This rod moves the displacer of a small hot-air engine to and fro by 10 mm, at up to 1,500 rpm. With the axis of its 2.005 mm cross pin as datum, the displacer's rear face seats 43.5 mm away and offers an M3 thread 6 mm deep. Between them the rod slides in a fixed brass guide, bored 4 mm and 18.5 mm long, whose near end comes to 7.5 mm from the datum. The rod goes into the guide pin end first, and seals there by its fit alone. A connecting rod 0.8 mm thick, with an end 4 mm across, turns on the pin and swings 5.4° each way. The pin is 8 mm long, and a silicone sleeve 2 mm long, pushed onto each end, keeps it in place. The load is about 1.5 N, dry, at some 70 °C; 10,000 a year.

The pin end must pass through the guide before the pin is fitted, so the rod's side of the joint has to fit within the rod's own diameter. A fork does this: a slot 1.2 mm wide and 5.5 mm deep, with a 2.03 mm cross hole 2.5 mm from the end. The slot's floor clears the connecting rod by 1 mm and stays 4.5 mm outside the guide. The pin is free in its hole, so it can be fitted by hand.

The rod is 303 stainless steel, sawn from cold-drawn bar, threaded, drilled and slotted. Grinding to 3.97 mm comes last. This gives 0.03 mm of play in the guide over the whole length, and removes any burrs from the sliding surface.

At the other end a 6 mm M3 stud leaves a shoulder for the displacer to seat against. A relief 2.3 mm across and 1.3 mm long lets it screw right home.

The model, in CadQuery:

```python
"""Displacer rod. Its fork end is at z = 0; the pin's axis, the brief's datum, is at z = 2.5."""

import cadquery as cq

PIN_D = 2
PIN_FREE = PIN_D + 0.03
SLOT_W, SLOT_DEPTH, SLOT_PIN = 1.2, 5.5, 2.5  # the fork's slot, and the pin's distance from the end
EDGE = 0.3
BORE = 13
GUIDE_BORE = 4
ROD_D, ROD_L = GUIDE_BORE - 0.03, 46
STUD_D = 3
STUD_L = 6
RELIEF_D = 2.3
RELIEF_L = 1.3


def fork_room(pin_hole):
    """The slot and the cross hole for a connecting rod's small end."""
    slot = cq.Workplane("XY").box(SLOT_W, BORE, 2 * SLOT_DEPTH)
    hole = (
        cq.Workplane("YZ", origin=(0, 0, SLOT_PIN))
        .circle(pin_hole / 2)
        .extrude(BORE / 2, both=True)
    )
    return slot.union(hole)


rod = (
    cq.Workplane("XY")
    .circle(ROD_D / 2)
    .extrude(ROD_L)
    .faces("<Z")
    .edges()
    .chamfer(EDGE)
    .cut(fork_room(PIN_FREE))
    .faces(">Z")
    .workplane()
    .circle(RELIEF_D / 2)
    .extrude(RELIEF_L)
    .faces(">Z")
    .workplane()
    .circle(STUD_D / 2)
    .extrude(STUD_L - RELIEF_L)
    .faces(">Z")
    .edges()
    .chamfer(EDGE)
)

result = rod
```
